A moulded phenolic knob turns the depth screw of a wire stripper. Phenolic threads would crumble under a jam nut, so the knob needs a threaded core, which is this part.

Interfaces, measured from the knob's lower face:
- Screw: M12 x 1.75, entering 17.4 mm.
- Jam nut: M12, 18 mm across flats, tightened against the lower face. Its pressure must not reach the phenolic.
- Knob: moulded round this part. Its hub is about 29 mm in diameter at the lower face and should keep a wall of at least 5 mm.
- In the mould the part stands on a core pin, which enters its bore.

It must pass on 1.6 N m in either direction, and must not pull out when the user lifts the knob.

The jam nut sets the outside diameter: at 18 mm the brass covers the nut's whole bearing face, and the hub keeps more than 5 mm of phenolic around it. A length of 18 mm gives 1.5 diameters of M12 thread and takes in the whole end of the screw.

A groove in the middle, 3 mm wide and 1 mm deep, fills with phenolic and stops the insert from pulling out. A knurl on the outside holds it against turning. The program draws the outside plain, so the drawing must call for the knurl: straight, 1 mm pitch, on both sides of the groove. The bore goes right through, so the part can stand on the mould's pin.

Free-machining brass C360 is turned, grooved, knurled and tapped from 18 mm bar in one chucking. It does not rust onto the steel screw.

CAD program (FreeCAD, mm):

```python
"""Knob insert. Bush, M12 inside, keyed into the knob by its groove and a knurl. The knurl is not drawn."""

import FreeCAD as App
import Part
from FreeCAD import Vector

INSERT_D, INSERT_L, INSERT_GROOVE_D, INSERT_GROOVE_W = 18, 18, 16, 3


def turned(points):
    """A solid about Z from its half section, given as (radius, z)."""
    section = [Vector(r, 0, z) for r, z in points]
    face = Part.Face(Part.makePolygon(section + section[:1]))
    return face.revolve(Vector(0, 0, 0), Vector(0, 0, 1), 360)


outer, groove, low, high = INSERT_D / 2, INSERT_GROOVE_D / 2, (INSERT_L - INSERT_GROOVE_W) / 2, (INSERT_L + INSERT_GROOVE_W) / 2

result = turned([(6, 0), (outer, 0), (outer, low), (groove, low), (groove, high), (outer, high), (outer, INSERT_L), (6, INSERT_L)])
Part.show(result)
```
